Moths caught by a fan-driven trap end up in a round bag. This is the bag's side, through which most of the air leaves.

Requirements, with lengths from the bag's front seam:
- At the front it is sewn over a knitted hem, whose outside radius is 141.5 mm and which reaches 10 mm into this part.
- At the back it is sewn over the turned-up edge of the bag's end, 141.5 mm in outside radius, from 256 to 266 mm.
- Round it stands a perforated steel basket with an inside radius of 147.4 mm. The two should not rub while the fan blows.
- It passes at least 900 m³/h, together with the end, and stops moths 6 mm long.
- It holds up to 0.5 kg of catch and is emptied and washed often.
- 300 a year.

Air has to leave and moths must stay, so this is fine polyester net, 0.5 mm thick, which stands washing and dries quickly. Its holes must be no wider than 1 mm, since the body of a moth 6 mm long may be little thicker than that. Since the net is a plain tube, one rectangle of about 900 by 266 mm makes it, cut without any shaping and closed by a single lengthwise seam.

The inside radius of 141.5 mm lets it slide over the hem and over the end's edge, with 10 mm of overlap at each for the stitches. The lengthwise seam laps by 10 mm too, so it does not pull out of the net's open edge.

Outside, the basket stands about 5 mm away from the round bag, and 4.5 mm at the lap, where the net lies double under a wear strip. The air can therefore spread behind the net and reach the basket's holes.

Catch takes up that gap on the underside, though. 0.5 kg lying 130 mm behind the front seam bends the bag with some 0.65 N m. To hold a limp tube of this radius straight against that, the air inside would need over 70 Pa, and the net holds back only a few. Bare net would then lie on the steel and rub. A strip of smooth woven polyester, 0.3 mm thick, 350 mm wide and 266 mm long, therefore lies outside along the whole underside, to rub in the net's place. Its width follows from the catch: at some 150 g per litre, 0.5 kg of moths is over 3 litres, which lies up to 350 mm wide round the bag. A strip of 150 mm would lie under only half a litre, and the net beside it would rub.

The strip covers the lengthwise seam, and the back overlap too, since the bag's free end sinks furthest. It is cut hot, so that it doesn't fray, and held by the front seam and by stitches along its long edges. These stop 20 mm short of the back, where the strip folds aside while the end is sewn on, and then covers those stitches. It also shows which side goes down after a wash.

With catch in it the bag still rubs on the basket, so that need stays missed: the strip only keeps the wear off the net. A limp bag that is held only at its front can't avoid this, so whether it will do is for the lead engineer to decide.

Between its overlaps the wall offers some 0.22 m², of which the strip covers 0.09 m². With the end's 0.06 m² that leaves 0.19 m², so 900 m³/h leaves at only about 1.3 m/s.

CAD program (CadQuery, mm):

```python
"""Bag wall, of polyester net, with a woven wear strip along its underside. z runs from front to back, and the bag's front seam, the datum for lengths, is at z = 230."""

import math
import cadquery as cq

SEAM = 290  # where the lengthwise seam lies, in degrees round the bag
NET_T = 0.5
BAG_END = 496
BAG_R = 141.5
THROAT_Z = 230
ALLOWANCE = 10
LAP_RISE = 0.6
BOTTOM = 270  # the underside, in degrees round the bag
STRIP_W, STRIP_T = 350, 0.3  # the wear strip, which rubs on the basket in the net's place


def lapped_halves(r):
    """Inner radius and angle of a net tube's two half turns; the second runs out over the first by the seam's allowance."""
    return [(r, 180), (r + LAP_RISE / 2, 180 + math.degrees(ALLOWANCE / r))]


def strip_spans(r):
    """Where the wear strip begins and ends on each half turn, in degrees from that half's start; on the second it runs on down the lap's edge."""
    reach = math.degrees(STRIP_W / 2 / (r + NET_T))
    return [(0, SEAM - BOTTOM + reach), (SEAM - BOTTOM + 180 - reach, 180 + math.degrees((ALLOWANCE + STRIP_T) / r))]


r = BAG_R
z0 = THROAT_Z
z1 = BAG_END

part = cq.Workplane("XY")
for k, ((radius, angle), (start, end)) in enumerate(zip(lapped_halves(r), strip_spans(r))):
    # First the net, then the stretch where the strip thickens it
    for turn, arc, thickness in ((0, angle, NET_T), (start, end - start, NET_T + STRIP_T)):
        piece = (
            cq.Workplane("XZ")
            .moveTo(radius, z0)
            .rect(thickness, z1 - z0, centered=False)
            .revolve(arc, (0, 0, 0), (0, -1, 0))
            .rotate((0, 0, 0), (0, 0, 1), 180 * k - turn)
            .translate((radius - r, 0, 0))
            .rotate((0, 0, 0), (0, 0, 1), SEAM)
        )
        part = part.union(piece)

result = part
```
